In an infrared burner, gas and air arrive through a tube and would shoot straight to the far wall. This piece stands in the jet and spreads the mixture under the ceramic.

- The box is 0.91 mm stainless sheet with a flat floor, 216 mm wide inside.
- Datum: the floor below the tube's open end. The tube's axis is 23 mm up; its outside is 31.75 mm and its bore 29.95 mm.
- The rear wall is 73 mm beyond the tube's end. A crossbar starts 59 mm above the floor.
- Part of the flow should go through the piece, so that the space behind it is fed too.
- Box temperature about 250 °C; gas forces are negligible.
- It is fixed to the floor for good, from above, before the ceramic goes in.
- Yearly need: 4,000, two per grill.

An L of sheet is all this needs: an upright to meet the jet and a foot to spot weld to the floor. Stainless 304 at 0.91 mm matches the box, which suits the weld and the heat.

The upright is 68 mm wide and 48 mm high. That is over twice the tube's width, and 9 mm above its top edge, so the jet can't miss it. It still leaves 11 mm under the crossbar for the mixture to pass over.

Fifteen 5 mm holes in a 12 mm grid let some flow through. Their area is 295 mm², about 42% of the tube's 704 mm² bore; the rest turns aside.

The foot runs 20 mm to the rear, away from the tube, with room for the welding electrodes. Blank and holes are laser cut, the single bend has a 1.6 mm inside radius, and tumbling removes the burrs.

The model, in CadQuery:

```python
"""Baffle.

Origin: on the box's floor, midway along the bend, at the upright's rear face.
That is 29 mm beyond the tube's open end, the brief's datum. Y runs to the rear, Z up.
"""

import cadquery as cq

THIN = 0.91
BEND_R = 1.6

baffle = (
    cq.Workplane("YZ")
    .polyline([(0, 48), (0, THIN), (20, THIN), (20, 0), (-THIN, 0), (-THIN, 48)])
    .close()
    .extrude(68 / 2, both=True)
    .edges(cq.selectors.NearestToPointSelector((0, 0, THIN)))
    .fillet(BEND_R)
    .edges(cq.selectors.NearestToPointSelector((0, -THIN, 0)))
    .fillet(BEND_R + THIN)
)
baffle = (
    baffle.faces("<Y")
    .workplane(origin=(0, 0, 28))
    .rarray(12, 12, 5, 3)
    .hole(2 * 2.5, 3)
)

result = baffle
```
